Glass tubes up to 20 mm across stand in rows in a rack, steered by a grid at each of two heights. We need the divider that runs the full length of a grid between two rows.

Measure from the grid's centre, at the height of the rim wire's axis:

1. The rim's ends are round steel wires, 3.2 mm thick, square to the divider, with axes at x = ±118.9 mm and height 0. They carry the divider's ends.
2. Nine crosswise wires, 1.8 mm thick, pass beneath at x = 0, ±23.6, ±47.2, ±70.8 and ±94.4 mm, with axes at height 1.5 mm. The divider is fixed to each.
3. Dividers repeat every 23.6 mm, and 21 mm must stay clear between them.
4. Tubes come down from above and must be steered in, with no edge to chip the glass. A leaning tube pushes sideways with 0.5 N at most.
5. The ends must not project beyond the rim by more than 0.5 mm.
6. It must stand water, bleach, ethanol and steam at 121 °C.

A year's supply is 120,000.

Round wire steers a tube by its own curve, so the divider needs no shaped lead-in. At 1.8 mm thick it leaves 21.8 mm between dividers. Load hardly matters: 0.5 N midway between crosswise wires gives 0.5 x 23.6 / 4 = 3 N·mm, about 5 MPa.

It is mild steel, straightened, cut to 241 mm and epoxy coated after welding. Its ends finish flush with the rim's outer faces.

The crosswise wires and the rim lie at different heights, and a bent end would add an operation to every piece. The wire therefore stays straight and is resistance welded deep into the crosswise wires. It loses 0.55 mm from its underside at each of the nine crossings, which brings its axis to 2.2 mm. There its ends meet the rim with only 0.3 mm of sink.

The squeezed-out metal forms pads 3.8 mm across. They sit in the corners of the square cells, where a round tube does not reach.

The model, in CadQuery:

```python
"""Long wire: the divider, along x, with z = 0 on its own axis, 2.2 mm above the rim wire's axis."""

import cadquery as cq

HEAVY_D = 3.2  # the frame, which is the grid's rim
LIGHT_D = 1.8  # the long wire and the short wires that cross beneath it
LENGTH = 241  # outside
COLUMNS = 10
PITCH = 23.6
MESH_SETDOWN = 1.1  # light wires give half each, and cross so nearly flush that both layers land on the frame
LONG_SETDOWN = 0.3  # a long wire on the frame, which stays round because the light wire heats first
FLASH_D, FLASH_H = 3.8, 1.4  # the pad of metal squeezed out round a crossing
LAYER_RISE = LIGHT_D - MESH_SETDOWN  # long wire on short wire
LONG_RISE = (HEAVY_D + LIGHT_D) / 2 - LONG_SETDOWN  # long wire on frame


def spaced(count, pitch):
    """Even places about the middle."""
    return [(n - (count - 1) / 2) * pitch for n in range(count)]


CROSS_XS = spaced(COLUMNS - 1, PITCH)


def cross_wire(d, length, x, z):
    """A round wire along y."""
    return cq.Workplane("XZ", origin=(x, 0, z)).circle(d / 2).extrude(length / 2, both=True)


def weld_seat(d, rise):
    """The hollow in a wire along x, where an equal wire crosses it at that height and the two meet half way."""
    return cross_wire(d, 2 * d, 0, rise).cut(cq.Workplane("XY").box(d, 2 * d, abs(rise)))


def crossing_flash(rise):
    """A light wire's own half of the pad, which fills the corners beside the wire that crosses below it."""
    return (
        cq.Workplane("XY", origin=(0, 0, rise / 2))
        .circle(FLASH_D / 2)
        .extrude(FLASH_H / 2)
        .faces(">Z")
        .edges()
        .fillet(FLASH_H / 3)
        .cut(cross_wire(LIGHT_D, 2 * FLASH_D, 0, rise))
    )


rise = -LAYER_RISE
seat, corners, ends = weld_seat(LIGHT_D, rise), crossing_flash(rise), spaced(2, LENGTH - HEAVY_D)

wire = cq.Workplane("XY").cylinder(LENGTH, LIGHT_D / 2).rotate((0, 0, 0), (0, 1, 0), 90)
for x in CROSS_XS:
    wire = wire.cut(seat.translate((x, 0, 0))).union(corners.translate((x, 0, 0)))
for x in ends:
    wire = wire.cut(cross_wire(HEAVY_D, 2 * HEAVY_D, x, -LONG_RISE))

result = wire
```
